- Passes a servo motor's torque to the large gear that turns a robot on its base.
- Datum: the motor's mounting face; distances run down the shaft.
- Shaft: 22 mm, ends at 50 mm, shoulder of 25 mm diameter at 9 mm. Key 6 mm wide, standing 2.5 mm out of the shaft.
- Mating gear: module 2, 84 teeth, 20° pressure angle, from 34 to 52 mm. Centre distance 112 mm.
- The pinion goes in on the motor's shaft, through a round opening of 66 mm; the room ends at 54 mm.
- Torque: 7.2 N m continuous, 21.6 N m peak, both ways. Speed: up to 5,000 rpm, in grease.
- It must not creep along the shaft.
- Play at the teeth: about 0.2 mm for the pair.
- 600 a year.

The centre distance fixes the tooth count: 2 × 112 / 2 − 84 = 28 teeth. The tip is then 60 mm across and passes the 66 mm opening with 3 mm all round.

The teeth are 19 mm wide and start at the shaft's end, so 16 mm of them mesh. At peak torque the tooth force is 21.6 / 0.028 = 770 N, which bends the root with about 770 / (16 × 2 × 0.35) = 69 MPa. Wear matters more than strength here, so the pinion is 16MnCr5: turned, hobbed, case hardened, and ground in the bore. Each tooth is 0.1 mm thin, half of the pair's play.

A 42 mm hub brings the length to 41 mm, which just fills the shaft from its end to the shoulder. The keyway is broached right through. An M6 set screw in the hub presses on the key and stops the pinion from creeping.

The part in CadQuery (millimetres):

```python
"""J1 pinion. z = 0 is the shaft's end, 50 mm from the motor's mounting face, and z runs toward the motor."""

import math
import cadquery as cq

LEAD = 0.5
key = 6
KEY_RISE = 2.5
module, teeth, width, backlash = 2, 28, 19, 0.1
bore, hub, length = 22, 42, 41
screw_m, screw_z = 6, 31


def polar(r, angle):
    return r * math.cos(math.radians(angle)), r * math.sin(math.radians(angle))


def gear_outline(sketch):
    """Involute teeth of 20 degrees with rounded roots; a tooth lies on x."""
    pitch_r, pressure = module * teeth / 2, math.radians(20)
    base_r, root_r, tip_r = pitch_r * math.cos(pressure), pitch_r - 1.25 * module, pitch_r + module
    form_r = math.hypot(base_r, pitch_r * math.sin(pressure) - module / math.sin(pressure))

    def half(r):
        roll = math.acos(base_r / r)
        return math.degrees((math.pi * module / 2 - backlash) / (2 * pitch_r) + math.tan(pressure) - pressure - math.tan(roll) + roll)

    step = 360 / teeth
    sketch = sketch.moveTo(*polar(form_r, -half(form_r)))
    for k in range(teeth):
        rising, falling = ([polar(r, k * step + side * half(r)) for r in (form_r, pitch_r, tip_r)] for side in (-1, 1))
        sketch = (
            sketch.threePointArc(rising[1], rising[2])
            .threePointArc(polar(tip_r, k * step), falling[2])
            .threePointArc(falling[1], falling[0])
            .threePointArc(polar(root_r, (k + 0.5) * step), polar(form_r, (k + 1) * step - half(form_r)))
        )
    return sketch.close()


gear = gear_outline(cq.Workplane("XY").circle(bore / 2 + 2 * LEAD)).extrude(width)

wheel = (
    cq.Workplane("XY")
    .circle(hub / 2)
    .circle(bore / 2)
    .extrude(length)
    .faces(">Z")
    .edges()
    .chamfer(LEAD)
    .faces("<Z")
    .edges(cq.selectors.RadiusNthSelector(0))
    .chamfer(LEAD)
    .union(gear)
)

keyway = cq.Workplane("XY").box(bore / 2 + KEY_RISE + 0.3, key, length, centered=(False, True, False))
set_screw_hole = (
    cq.Workplane("YZ", origin=(hub / 2, 0, screw_z))
    .circle(screw_m / 2)
    .extrude(-(hub / 2 - bore / 2 - KEY_RISE))
)

result = wheel.cut(keyway).cut(set_screw_hole)
```
